Between a motor's brake and its optical encoder goes a plate that carries the encoder and keeps friction dust away from it. Stations count rearward from its front joint face, and angles anticlockwise from the right, seen from the rear.

- Brake housing ahead: 123 register 6.5 deep, O-ring 120 × 1.5, outline 130 across 83 mm flats. Four M5 screws from the rear clamp the plate, on a 135 circle at 60° and every 90° on.
- Shaft 15 across, with a lip seal 26 × 7 from 2.5 to 9.5.
- Encoder: seat at 14, two M3 screws on a 60 circle at 30 and 210°.
- Encoder cover: mouth 80 across, with a hood on top that reaches 53 above the axis, on a gasket at 12, four M4 screws on a 100 circle at 45°.
- Brake 96 across, its back at -3. Its three screw heads reach back to 3.6, on an 84 circle at 90, 210 and 330°.

Loads are light. The cover joint must meet IP65. Quantity: 10,000 yearly.

Dust, coolant and encoder each want a true face on one thin plate, so it is an A380 die casting, turned on both sides.

The web starts at 9, which leaves 5.4 mm behind the brake's screw heads. It is 3 mm thick under the cover's gasket and 5 mm inside, where a pilot 79.6 across rises to 14. That pilot centres the cover and is also the encoder's seat, and its 5 mm gives the M3 screws enough thread.

The cover's M4 screws need more depth than the web has. Four bosses run forward from it, so the threads can be 8.5 deep and blind, and no coolant passes along them.

A small hub holds the 26 mm seal seat, with an 18 mm bore behind for the shaft. Six ribs tie the hub to the rim. The M5 heads sink 7 mm, clear of the rear face.

CAD program (CadQuery, mm):

```python
"""Encoder plate."""

import math
import cadquery as cq

FRAME = 130
HALF = FRAME / 2
LAND = 83  # width of each flat of the body
CORNER_D = 130  # the body's corners are cut back to this circle
PLATE_T = 12
DRAFT, CORE_DRAFT, STOCK = 1, 2, 0.5  # die castings: degrees outside and inside, machining stock
SPIGOT_D, SPIGOT_L, SPIGOT_BORE = 122.95, 5.5, 117
RING_GROOVE_D, RING_GROOVE_W, RING_GROOVE_AT = 120.6, 2, 1.5
TIE_PCD, TIE_ANGLE = 135, 60  # the four M5 screws that clamp the plate
SHIELD_SCREW_ANGLE = 30  # on the same circle; here only blind cores that thin the casting
SINK_D, SINK_DEPTH = 10, 7  # counterbore for an M5 head on its lock washer
LOBE_CORE_D, LOBE_CORE_AT = 4, (60.6, 23)  # cores that thin the corners of the castings
PITCH = {2.5: 0.45, 3: 0.5, 4: 0.7, 5: 0.8, 6: 1}
CLEAR = {2.5: 2.9, 3: 3.4, 4: 4.5, 5: 5.5}
FACED_R = 84.5  # turned faces run out beyond the corners
RIB_T = 3
REAR_SEAL, REAR_SEAL_AT = (15, 26, 7), 2.5  # in the encoder plate
PLATE_WEB, PLATE_BORE, PLATE_HUB_END = 9, 18, 2
COVER_PILOT_D, COVER_PILOT_H = 79.6, 2
ENCODER_PCD = 60
MOUNT_ANGLE = 30
COVER_PCD = 100


def polar(r, angle):
    return r * math.cos(math.radians(angle)), r * math.sin(math.radians(angle))


def spun(point, angle):
    x, y = point
    return polar(math.hypot(x, y), math.degrees(math.atan2(y, x)) + angle)


def bolt_circle(pcd, count, start=0):
    return [polar(pcd / 2, start + 360 * k / count) for k in range(count)]


def tan(angle):
    return math.tan(math.radians(angle))


def turned(points):
    """The solid of revolution of a section given as (r, z), or (r, z, radius of that corner)."""
    section = cq.Sketch().polygon([p[:2] for p in [*points, points[0]]])
    for r, z, radius in (p for p in points if len(p) == 3):
        section = section.vertices(cq.selectors.NearestToPointSelector((r, z, 0))).fillet(radius).reset()
    return cq.Workplane("XZ").placeSketch(section).revolve(360, (0, 0, 0), (0, 1, 0))


def placed(tool, places):
    """Copies of a tool at each of the places."""
    shape = tool.val()
    return cq.Workplane("XY").pushPoints(places).eachpoint(lambda loc: shape.moved(loc)).combine()


def tap_drill(d, thread, runout=3):
    """Diameter and full depth of the hole under a blind thread."""
    return round(d - PITCH[d], 2), thread + runout * PITCH[d]


def blind_thread(d, thread, runout=3):
    """A tapped hole that runs from z = 0 toward +z and ends in the drill's point."""
    core, deep = tap_drill(d, thread, runout)
    return turned([(0, 0), (d / 2, 0), (d / 2, thread), (core / 2, thread), (core / 2, deep), (0, deep + core / 2 * tan(20))])


def body_outline():
    shoulder = math.sqrt((CORNER_D / 2) ** 2 - (LAND / 2) ** 2)
    quarter = [(HALF, LAND / 2), (shoulder, LAND / 2), (LAND / 2, shoulder), (LAND / 2, HALF)]
    points = [spun(p, 90 * k) for k in range(4) for p in quarter]
    reach = shoulder + 1
    inner = cq.selectors.BoxSelector((-reach, -reach, -1), (reach, reach, 1))
    return (
        cq.Sketch()
        .polygon([*points, points[0]])
        .vertices(-inner)
        .fillet(1.2)
        .reset()
        .vertices(inner)
        .fillet(1)
        .reset()
    )


def spigot_path(face, way):
    """The turned joint face and spigot of the plate, from the outside inward; way is +1 if the spigot points to +z."""
    r, groove = SPIGOT_D / 2, RING_GROOVE_D / 2
    steps = [(FACED_R, 0), (r, 0), (r, RING_GROOVE_AT), (groove, RING_GROOVE_AT), (groove, RING_GROOVE_AT + RING_GROOVE_W),
             (r, RING_GROOVE_AT + RING_GROOVE_W), (r, SPIGOT_L - 0.5), (r - 0.5, SPIGOT_L), (SPIGOT_BORE / 2 - 1, SPIGOT_L)]
    return [(radius, face + way * z) for radius, z in steps]


def spigot_cut(face, way):
    path = spigot_path(face, way)
    clear = face + way * (SPIGOT_L + 2)
    return turned([*path, (path[-1][0], clear), (path[0][0], clear)])


def bored(path):
    return turned([(0, path[0][1]), *path, (0, path[-1][1])])


def seat_path(d, mouth, floor):
    """A seat for a bearing or seal, with a 20 degree lead-in."""
    way = math.copysign(1, floor - mouth)
    return [(d / 2 + 0.3, mouth), (d / 2, mouth + 0.8 * way), (d / 2, floor)]


def ribs(start, count, inner, outer, root, tip, width=RIB_T, rounded=False):
    """Drafted radial ribs, or bosses tied to the rim, that run from z = root to z = tip."""
    spots = cq.Workplane("XY", origin=(0, 0, root)).polarArray((inner + outer) / 2, start, 360, count)
    if rounded:
        section = spots.slot2D(outer - inner + width, width)
    else:
        section = spots.rect(outer - inner, width)
    return section.extrude(tip - root, taper=CORE_DRAFT)


def core_pins(places, d, face, tip):
    """Drafted, round-nosed blind cores from z = face to z = tip."""
    pin = turned([(0, face), (d / 2, face), (d / 2 - abs(tip - face) * tan(3), tip, 0.8), (0, tip)])
    return placed(pin, places)


LOBE_CORES = [spun(point, 90 * k) for point in (LOBE_CORE_AT, LOBE_CORE_AT[::-1]) for k in range(4)]
TIE_SCREWS, SHIELD_SCREWS = bolt_circle(TIE_PCD, 4, TIE_ANGLE), bolt_circle(TIE_PCD, 4, SHIELD_SCREW_ANGLE)
SPIGOT_CAST = SPIGOT_D / 2 + STOCK
WALL_IN = SPIGOT_BORE / 2
REAR_SEAL_PATH = [*seat_path(REAR_SEAL[1], PLATE_HUB_END, REAR_SEAL_AT + REAR_SEAL[2]), (PLATE_BORE / 2, REAR_SEAL_AT + REAR_SEAL[2]),
                  (PLATE_BORE / 2, PLATE_T + COVER_PILOT_H + 1)]
COVER_PILOT_PATH = [(FACED_R, PLATE_T), (COVER_PILOT_D / 2, PLATE_T), (COVER_PILOT_D / 2, PLATE_T + COVER_PILOT_H - 0.5),
                    (COVER_PILOT_D / 2 - 0.5, PLATE_T + COVER_PILOT_H), (PLATE_BORE / 2 - 2, PLATE_T + COVER_PILOT_H)]
PLATE_HUB_R = 18
COVER_SCREWS = bolt_circle(COVER_PCD, 4, 45)
COVER_THREAD = 8.5
ENCODER_SCREWS = bolt_circle(ENCODER_PCD, 2, MOUNT_ANGLE)


def plate_rim(thick):
    """The cast rim of a plate that matches the housings' outline."""
    return (
        cq.Workplane("XY", origin=(0, 0, -STOCK))
        .placeSketch(body_outline())
        .extrude(thick + 2 * STOCK, taper=DRAFT)
        .cut(cq.Workplane("XY").circle(WALL_IN + 2).extrude(2 * thick, both=True))
    )


def encoder_plate_casting():
    front, back, hub = -SPIGOT_L - STOCK, PLATE_T + STOCK, PLATE_HUB_END - STOCK
    floor, pilot = REAR_SEAL_AT + REAR_SEAL[2] - STOCK, PLATE_T + COVER_PILOT_H + STOCK
    web = turned([(12.7, hub), (16.5, hub), (17, PLATE_WEB, 1.5), (WALL_IN - 0.7, PLATE_WEB, 1.5), (WALL_IN, front), (SPIGOT_CAST, front), (SPIGOT_CAST + 0.2, -STOCK),
                  (SPIGOT_CAST + 0.2, back), (40.4, back), (40.2, pilot), (8.2, pilot), (8.6, floor), (12.3, floor)])
    return (
        plate_rim(PLATE_T)
        .union(web)
        .union(ribs(45, 4, COVER_PCD / 2, WALL_IN, PLATE_WEB + 1, -0.4, 9.2, rounded=True))  # bosses for the cover's screws
        .union(ribs(0, 6, 15, WALL_IN + 1, PLATE_WEB + 1, 4, RIB_T + 0.3))
        .copyWorkplane(cq.Workplane("XY", origin=(0, 0, back)))
        .pushPoints(TIE_SCREWS)
        .circle(SINK_D / 2)
        .cutBlind(-SINK_DEPTH - STOCK, taper=CORE_DRAFT)
        .cut(core_pins(LOBE_CORES, LOBE_CORE_D, -STOCK, PLATE_WEB))
        .cut(core_pins(SHIELD_SCREWS, 7, -STOCK, PLATE_WEB))
    )


cover_thread = blind_thread(4, COVER_THREAD).rotate((0, 0, 0), (1, 0, 0), 180).translate((0, 0, PLATE_T))

plate = (
    encoder_plate_casting()
    .cut(spigot_cut(0, -1))
    .cut(turned([*COVER_PILOT_PATH, (COVER_PILOT_PATH[-1][0], 2 * PLATE_T), (COVER_PILOT_PATH[0][0], 2 * PLATE_T)]))
    .cut(cq.Workplane("XY", origin=(0, 0, PLATE_HUB_END - 2)).circle(PLATE_HUB_R).extrude(2))
    .cut(bored(REAR_SEAL_PATH))
    .copyWorkplane(cq.Workplane("XY", origin=(0, 0, 2 * PLATE_T)))
    .pushPoints(TIE_SCREWS)
    .hole(CLEAR[5])
    .copyWorkplane(cq.Workplane("XY", origin=(0, 0, 2 * PLATE_T)))
    .pushPoints(ENCODER_SCREWS)
    .hole(3)  # M3
    .cut(placed(cover_thread, COVER_SCREWS))
)

result = plate
```
